This piece carries a glass display of 33.7 × 31.5 × 2 mm over a battery, so that a 50 N thumb doesn't break it. Taking z from the table and x, y from the robot's centre, the display's back lies at z 34.7 with its middle at x 1.45, and its 6 mm wide flex drops at x 17.7; below is an open box with 1 mm walls, rim at z 33.7, outside x ±14.1 and y −17.8 to 17.3 at its foot and 0.12 mm less on each side at the rim, with four 1.2 mm buttresses on its right side at y ±6.5 and ±13.7, which reach out to x 18.2 at the rim's height, and the battery's top at z 31.9. A cover comes down from above, its ceiling at z 35.7 with an opening of 34 × 31.8 mm into which the display rises, and has to hold the piece in place; the robot is opened for battery changes, and 5,000 pieces are needed a year.

Glass survives a thumb best when its whole back is supported, so the bed is a flat plate to which the display can be stuck. It is 1 mm thick, which fills the height from the box's rim to the display and leaves 1.8 mm over the battery. In ABS such a plate is too soft to support much: over the box's 26 × 33 mm opening it would bend some 2 mm under 50 N, while the display's own glass, about 1 mm thick and thirty times as stiff, carries nearly all the load. A thumb 10 mm wide then puts about 50 MPa into the glass, and plain glass can break at 45. So the bed is die-cast in zinc (Zamak 5), in one piece with its rim and skirts. At 85 GPa against the glass's 70 it leaves the glass 45% of the load, or about 23 MPa. It weighs 10 g, where ABS would weigh 1.6. Whether the glass takes 50 N in the middle must be tested.

The zinc is cast with a straight pull, parted at the plate's underside, and tumbled, so that no burr cuts the flex.

A rim on three sides places the display with 0.15 mm play. The right side is open, with an 8 mm notch for the flex.

Skirts 2 mm deep reach down round the box's walls, so the bed lifts off without screws. Those on the right fit between the buttresses; turned round, the long left one lands on them and the mistake shows.

Four pips hold the bed down against the cover's ceiling, 0.15 mm above the rim. Pips of just that height only touch, and where the gap comes out wider the bed is loose by the difference. So they are cones 0.4 mm high, which bite into the ceiling's ABS and still touch when the gap is 0.25 mm wider. They are only 0.6 mm wide at the foot, so that the four take no more than some 80 N to press in.

The model, in CadQuery:

```python
"""Screen bed, die-cast in zinc. Lid of the battery tray; the screen is stuck on it with its whole back."""

import cadquery as cq

WIDTH = 45
HEIGHT = 38
RIB = 1.2
LEAD_IN = 0.3
LENS_T = 0.8
MASK_T = 0.25
PANEL_L, PANEL_W, PANEL_T, PANEL_X = 33.7, 31.5, 2, 1.45
PANEL_GAP = 0.25
LEDGE_Z = HEIGHT - LENS_T - MASK_T
PANEL_Z = LEDGE_Z - PANEL_GAP - PANEL_T
CEILING = LEDGE_Z - 1.25
BED_T, BED_RIM, BED_SKIRT, BED_PLAY = 1, 1.1, 2, 0.15  # the screen's bed is the battery tray's lid
BED_Z = PANEL_Z - BED_T
PIP_D, PIP_H = 0.6, 0.4  # 0.25 higher than the gap under the shell's ceiling
FLEX_X = 17.7
FLEX_WAYS = 12
FLEX_PITCH = 0.5
DOCK_L = 4
DOCK_FACE = 21.3
CELL_W = 25
TRAY_T = 1.1
TRAY_X = 14.1
TRAY_FRONT = DOCK_FACE - DOCK_L
TRAY_REAR = -17.8
BUTTRESS_Y = (6.5, 13.7)
SIDES = (1, -1)
QUARTERS = [(sx, sy) for sx in SIDES for sy in SIDES]


def block(x0, x1, y0, y1, z0, z1, r=0):
    """A rectangle drawn at z0 and extruded to z1."""
    body = (
        cq.Workplane("XY", origin=((x0 + x1) / 2, (y0 + y1) / 2, z0))
        .rect(abs(x1 - x0), abs(y1 - y0))
        .extrude(z1 - z0)
    )
    return body.edges("|Z").fillet(r) if r else body


x0, x1, y = PANEL_X - PANEL_L / 2 - BED_PLAY, PANEL_X + PANEL_L / 2, PANEL_W / 2 + BED_PLAY
front, rear = TRAY_FRONT + BED_RIM, TRAY_REAR - BED_RIM
rim_top, hem = CEILING - BED_PLAY, BED_Z - BED_SKIRT
bed = block(-TRAY_X - BED_RIM, TRAY_X + BED_RIM, rear, front, BED_Z, PANEL_Z, r=1)

# A rim on three sides places the screen; its flex hangs through a notch in the fourth
half = FLEX_WAYS * FLEX_PITCH / 2 + 1
bed = (
    bed.union(block(x0 - BED_RIM, x1, -y - BED_RIM, y + BED_RIM, BED_Z, rim_top, r=0.8))
    .cut(block(x0, x1, -y, y, PANEL_Z, rim_top))
    .cut(block(FLEX_X - 0.7, WIDTH, -half, half, BED_Z, PANEL_Z, r=0.5))
)

# The shell's ceiling holds it down by four cones, which bite into it
pips = (
    cq.Workplane("XY", origin=(0, 0, rim_top))
    .pushPoints([(sx * (TRAY_X - TRAY_T), sy * (y + BED_RIM / 2)) for sx, sy in QUARTERS])
    .circle(PIP_D / 2)
    .extrude(PIP_H, taper=30)
)
bed = bed.union(pips)

# Skirts go down round the tray's walls; turned round, the left one lands on the buttresses
near, far = BUTTRESS_Y[0] + RIB, BUTTRESS_Y[1] - RIB
for edge, wall in ((front, TRAY_FRONT), (rear, TRAY_REAR)):
    bed = bed.union(block(-CELL_W / 2, CELL_W / 2, edge, wall, BED_Z, hem))
bed = bed.union(block(-TRAY_X - BED_RIM, -TRAY_X, -far, far, BED_Z, hem))
for s in SIDES:
    bed = bed.union(block(TRAY_X, TRAY_X + BED_RIM, s * near, s * far, BED_Z, hem))
inner = cq.selectors.BoxSelector(
    (-TRAY_X - 0.1, TRAY_REAR - 0.1, hem - 0.1),
    (TRAY_X + 0.1, TRAY_FRONT + 0.1, hem + 0.1),
)
bed = bed.edges(inner).chamfer(LEAD_IN)

result = bed
```
